- Carries the brake solenoid, the encoder board and a wire guide inside a robot joint.
- Datum: joint axis, and the tops of four posts that it lies on. 0° points to the wire inlet.
- Posts: M3 on a 101 mm circle at 45°, 135°, 225° and 315°.
- Solenoid: at 180°, 48.5 mm out, with a 6 mm threaded nose 4.5 mm long and a 2.2 mm nut. Its push is about 4 N.
- Encoder board: two M2 screws at x = ±10.8, y = 26 mm. Its gap to a magnet ring is set to 0.5 mm and must stay.
- That ring turns on the axis, is 38 mm across, and reaches 0.6 mm above the post tops.
- Rubber wire guide: at 0°, slid in from the rim; 14.4 mm wide at 44.3 mm radius, 13 mm at 53.8.
- Motor leads: a 4.2 mm bundle at 208°, along the wall.
- Room: 110 mm across.
- 12,000 a year.

The encoder's 0.5 mm gap asks for a stiff, flat carrier, and the solenoid's nose leaves only 4.5 - 2.2 = 2.3 mm for it. Galvanised steel of 2 mm fits, and gives an M2 screw 2 / 0.4 = 5 turns of thread. At 12,000 a year it is stamped in one outline. The tapping holes for M2 are 2 - 0.4 = 1.6 mm (drawn at the thread's 2 mm), narrower than the sheet is thick and too slim for a common punch, so they are drilled and then tapped.

The disc is 109 mm across, 0.5 mm clear of the wall all round. Its 42 mm bore leaves 2 mm round the turning magnet ring, which reaches into it.

The notch at 0° narrows toward the rim, so the rubber guide is squeezed in and can't slide back out when the wires are pulled. An 8 mm notch at 208° passes the motor's leads. Inner corners of both notches have 1 and 1.5 mm radii, which a punch can hold. The solenoid's hole is 6.1 mm, and the post holes are 3.4 mm.

The part in CadQuery (millimetres):

```python
"""Large mounting plate."""

import cadquery as cq

CLEARANCE = {2: 2.2, 3: 3.4, 4: 4.5, 5: 5.5, 6: 6.6, 8: 9}
MOUNT_T, MOUNT_BORE_R = 2, 21
HEAD_SCREWS = [(26, 10.8), (26, -10.8)]
NOSE_HOLE = 6.1
LEAD_NOTCH = 8  # for the motor's leads
PLATE_NOTCH, PLATE_NOTCH_IN, PLATE_THROAT = 14.4, 6.5, 13  # the dovetail at 0°: the wires' plug passes it, and the rubber wire guide then fills it
SLEEVE_R = 2.8
SLEEVE_BACK = 3

post_r = 50.5
pin_r = 48.5
mount_r, way_r = 54.5, 50.8
lead_angle = 208


def dovetail(centre, reach):
    """The wire sleeve's seat, whose bore stands at x = centre."""
    mouth = PLATE_NOTCH + (PLATE_THROAT - PLATE_NOTCH) * (PLATE_NOTCH_IN + reach) / (PLATE_NOTCH_IN + SLEEVE_BACK)
    return (
        cq.Workplane("XY")
        .polyline([
            (centre - PLATE_NOTCH_IN, -PLATE_NOTCH / 2),
            (centre + reach, -mouth / 2),
            (centre + reach, mouth / 2),
            (centre - PLATE_NOTCH_IN, PLATE_NOTCH / 2),
        ])
        .close()
        .extrude(MOUNT_T)
        .edges("|Z and <X")
        .fillet(1)
    )


def lead_notch():
    """A straight notch for the motor's leads."""
    inner, outer = way_r - SLEEVE_R, mount_r + 3
    return (
        cq.Workplane("XY", origin=(inner, 0, 0))
        .box(outer - inner, LEAD_NOTCH, MOUNT_T, centered=(False, True, False))
        .edges("|Z and <X")
        .fillet(1.5)
        .rotate((0, 0, 0), (0, 0, 1), lead_angle)
    )


result = (
    cq.Workplane("XY")
    .circle(mount_r)
    .circle(MOUNT_BORE_R)
    .polarArray(post_r, 45, 360, 4)
    .circle(CLEARANCE[3] / 2)
    .pushPoints([(-y, x) for x, y in HEAD_SCREWS])  # turned to 90°
    .circle(1)
    .pushPoints([(-pin_r, 0)])
    .circle(NOSE_HOLE / 2)
    .extrude(MOUNT_T)
    .cut(dovetail(way_r, SLEEVE_BACK + 2))
    .cut(lead_notch())
)
```
